In a prosthetic finger the fingertip should curl by itself as the middle joint bends, through a piece that spans the middle segment. Its two ends run on 2 mm pins: one is fixed in the segment behind, 4.4 mm from the middle joint's axis at 65° from the finger's line toward the palm, the other in the fingertip, 3.6 mm from the end joint's axis at 230°; the joints are 30 mm apart when the finger is straight. It works in slots of 2.7 mm and, in the fingertip, 2.3 mm, which the end joint's own 3 mm pin also crosses; a web closes the slot on the palm side, 4.2 mm from the line of the joints, from 8.5 mm ahead of the middle joint. A full grip loads it with 130 N, and 300 are made a year.

With the finger straight the two pins are 25.8 mm apart along it and 6.7 mm across it, so the eyes stand 26.7 mm apart. The link crosses from the palm side to the back, and that crossing makes the fingertip curl the same way as the joint behind it.

A flat strip does the job. It is laser-cut from 2 mm hard 301 sheet, which leaves 0.15 mm on each side in the narrower slot, and its eyes are reamed to 2.03 mm.

The eyes are 3.6 mm across. The end joint's pin passes close by: 3.6 − 1.8 − 1.5 leaves 0.3 mm. Beside the hole the section is still 1.57 × 2 mm, so 130 N gives 41 MPa.

Between the eyes the strip narrows to 2.5 mm. Where the palm-side web begins, this leaves about 0.6 mm of air; at full eye width it would be 0.1 mm. The stress there is only 26 MPa.

CAD program (build123d, mm):

```python
"""Tip link. Crosses the middle segment, from the proximal one to the fingertip: the distal joint turns 39 deg at 36 deg of the middle joint, and 54 at most; a full grip puts 130 N on it.
The origin is the centre of the rear eye, not the middle joint; x runs to the other eye, and z through the sheet."""

import math
from build123d import *

X, Y, Z = Vector(1, 0, 0), Vector(0, 1, 0), Vector(0, 0, 1)
CUT = Mode.SUBTRACT
INDEX_Z, FINGER_PITCH = 23.5, 19.5
FINGERS = {name: (INDEX_Z - k * FINGER_PITCH, *x) for k, (name, *x) in enumerate((("Index", 212, 231, 271), ("Middle", 210, 236, 276), ("Ring", 208, 231, 271), ("Little", 206, 217.5, 251.5)))}
TIP_JOINT = 10
TIP_LINK_T, TIP_ANCHOR_R, TIP_ANCHOR_ANGLE, TIP_HORN_R, TIP_HORN_ANGLE = 2, 4.4, 65, 3.6, 230


def polar(r, angle, z=None):
    x, y = r * math.cos(math.radians(angle)), r * math.sin(math.radians(angle))
    return (x, y) if z is None else Vector(x, y, z)


def belt(*circles):
    """The face inside a band laid anticlockwise round circles (u, v, r); a corner is (u, v), a hollow has a negative r."""
    circles = [(Vector(c[0], c[1]), c[2] if len(c) > 2 else 0) for c in circles]
    runs = []
    for (a, ra), (b, rb) in zip(circles, circles[1:] + circles[:1]):
        turn = math.atan2((b - a).Y, (b - a).X) - math.acos((ra - rb) / (b - a).length)
        out = Vector(math.cos(turn), math.sin(turn))
        runs.append((a + out * ra, b + out * rb))
    edges = []
    for (p, q), (start, _), (_, r) in zip(runs, runs[1:] + runs[:1], circles[1:] + circles[:1]):
        edges += [Edge.make_line(p, q), *([Edge.make_tangent_arc(q, q - p, start)] if r else [])]
    return Face(Wire(edges))


def prism(axis, a, b, face, mode=Mode.ADD):
    """A sketch in (y, z), (x, z) or (x, y), extruded from a to b along that axis."""
    plane, way = {"x": (Plane.YZ.offset(a), X), "y": (Plane.XZ.offset(-a), Y), "z": (Plane.XY.offset(a), Z)}[axis]
    extrude(plane * face, b - a, dir=way, mode=mode)


def hole(at, way, d, depth):
    add(Solid.make_cylinder(d / 2, depth, Plane(at, z_dir=way)), mode=CUT)


TIP_ANCHOR = polar(TIP_ANCHOR_R, TIP_ANCHOR_ANGLE, 0)
TIP_HORN = polar(TIP_HORN_R, TIP_HORN_ANGLE, 0)


def middle_length(name):
    return FINGERS[name][3] - TIP_JOINT - FINGERS[name][2]


def tip_span(name):
    return X * middle_length(name) + TIP_HORN - TIP_ANCHOR


name = "Index"

length = tip_span(name).length
with BuildPart() as part:
    prism("z", 0, TIP_LINK_T, belt((0, 0, 1.8), (2.7, -4.25, -3), (length - 2.7, -4.25, -3), (length, 0, 1.8), (length - 2.7, 4.25, -3), (2.7, 4.25, -3)))
    for x in (0, length):
        hole((x, 0, 0), Z, 2.03, TIP_LINK_T)

result = part.part
```
